This part closes the case of a 32 A, 380 V switch and backs its contact springs. Datum: the case's rim, at the middle pole.

- The rim spans x = -54.8 to 20.8 and y = ±28. Four 3.5 mm screws pass at (22.5, ±7) and (-36.5, ±14).
- Channels 11 mm wide lie at x = 13, 0, -13, -26 and -47. Hold down the copper strips in them, 13.5 mm below the rim, at both ends.
- Keep arcs, within y = ±11, from the terminals, which start at y = ±17.5.
- A driver must reach the terminal screws at y = ±21.5; their 8 mm heads must stay in.
- Bridges at x = 13, 0 and -13 lie 6.3 mm below the rim when open, 9.5 mm when closed. Press each closed one with 15 N.
- The springs are 6.6 mm outside, of 0.8 mm wire, 32.5 mm free, 1.22 N/mm. They must stay on this part during fitting.
- Behind the rim, 16 mm is free.
- 30,000 a year.

The springs set the height. For 15 N a spring must be squeezed by 15 / 1.22 = 12.3 mm, to about 20.2 mm long. With the closed bridge 9.5 mm below the rim, its seat has to lie 10.7 mm above it. A raised housing with a 2 mm roof gives that and ends at 12.7 mm, inside the 16 mm allowed.

Each spring sits on a peg 15.2 mm long, which keeps it from buckling. The peg is 4.8 mm thick at the root, clear of the spring's 5 mm bore. Three ribs there, 1 mm high and 5.2 mm across, grip the last coil, to keep the spring on while the cap is fitted. A plain root 0.04 mm larger than the bore wouldn't hold every spring: coils of this size vary by about ±0.1 mm, and one with a 5.1 mm bore would be 0.06 mm loose and could drop off. On the ribs it is still 0.1 mm tight.

Ten barriers, 2 mm thick at the root, reach down 13.5 mm and hold the strips with their ends. In the three channels with bridges they also shield the terminals from the arc. Holes of 6.4 mm pass a driver but not the 8 mm screw heads.

The cap is injection moulded in PA6-GF30 V0: stiff under the 57 N of three springs with the contacts open, and flame-retardant beside an arc. The plate is 2.5 mm thick, and a rib runs from the housing to the last channel.

The model, in CadQuery:

```python
"""Switch cap."""

import cadquery as cq

DRAFT = 1
FINE = 0.6
WALL = 2.5
CLEAR = 3.9
BOSS = 7.5
GAP = 3.2
POLE_PITCH = 13
CASE_L = 56
CASE_H = 23
EARTH_X = -47
STRIP_T = 2
STRIP_W = 10
TIP_T = 1
CAGE_FLOOR = 2.5
CAGE_Y = 21.5
CAGE_OPEN = 5
BARRIER_Y = 14.5
POLES = (POLE_PITCH, 0, -POLE_PITCH)
WAYS = (*POLES, -2 * POLE_PITCH, EARTH_X)  # L1, L2, L3, and N and PE, which are not switched
SPINE_X = (WAYS[-2] + EARTH_X) / 2
CASE_SCREWS = [(x, s * y) for x, y in ((22.5, 7), (SPINE_X, 14)) for s in (-1, 1)]
STRIP_Z = CAGE_FLOOR + CAGE_OPEN
STRIP_TOP = STRIP_Z + STRIP_T
BRIDGE_Z = STRIP_TOP + 2 * TIP_T + GAP
CONTACT_SPRING = (0.8, 6.6, 15, 32.5, 17)  # 15 N on a closed bridge


def level(z):
    return cq.Workplane("XY", origin=(0, 0, z))


def peg(d, start, end, draft=DRAFT):
    """A round boss or hole along z at each pole: d across at start, drafted toward end."""
    return level(start).pushPoints([(x, 0) for x in POLES]).circle(d / 2).extrude(end - start, taper=draft)


def case_outline(height):
    return (
        level(0)
        .moveTo((WAYS[0] + EARTH_X) / 2, 0)
        .rect(WAYS[0] - EARTH_X + POLE_PITCH + 2.6, CASE_L)
        .extrude(height)
        .edges("|Z")
        .fillet(2)
        .union(level(0).pushPoints(CASE_SCREWS).circle(BOSS / 2).extrude(height))
    )


seat = BRIDGE_Z + STRIP_T + CONTACT_SPRING[-1] - CASE_H
bore = CONTACT_SPRING[1] - 2 * CONTACT_SPRING[0]

screw_holes = level(0).pushPoints(CASE_SCREWS).circle(CLEAR / 2).extrude(WALL)
driver_holes = (  # they pass a driver but keep the screws
    level(0).pushPoints([(x, s * CAGE_Y) for x in WAYS for s in (-1, 1)]).circle(3.2).extrude(WALL)
)
barriers = (  # arc barriers, which hold the strips down
    level(0)
    .pushPoints([(x, s * BARRIER_Y) for x in WAYS for s in (-1, 1)])
    .rect(STRIP_W + 0.6, 2)
    .extrude(STRIP_TOP - CASE_H, taper=FINE)
)

# spring housing, and a rib on to the earth's way
housing = (
    level(WALL)
    .placeSketch(cq.Sketch().rect(2 * POLE_PITCH + 12.8, 12.8).vertices().fillet(3.5))
    .extrude(seat + 2 - WALL, taper=DRAFT)
)
rib = level(WALL).moveTo(EARTH_X / 2, 0).rect(-EARTH_X, 2).extrude(seat + 2 - WALL, taper=DRAFT)

pockets = (
    level(0)
    .placeSketch(cq.Sketch().rarray(POLE_PITCH, 1, 3, 1).rect(9.4, 9.4).reset().vertices().fillet(2))
    .extrude(seat, taper=DRAFT)
)

# three ribs at each peg's root, the corners of a triangle, which grip even a spring with a wide bore
grips = peg(bore + 0.2, seat, seat - 1).intersect(
    level(0).pushPoints([(x, 0) for x in POLES]).polygon(3, 6.4).extrude(seat)
)

cap = (
    case_outline(WALL)
    .cut(screw_holes)
    .cut(driver_holes)
    .union(barriers)
    .union(housing)
    .union(rib)
    .cut(pockets)
    # long pegs, which clear the springs but for the ribs at their roots
    .union(peg(bore - 0.2, seat, -4.5))
    .union(grips)
    .cut(peg(2.2, seat + 2, seat - 6))
)

result = cap
```
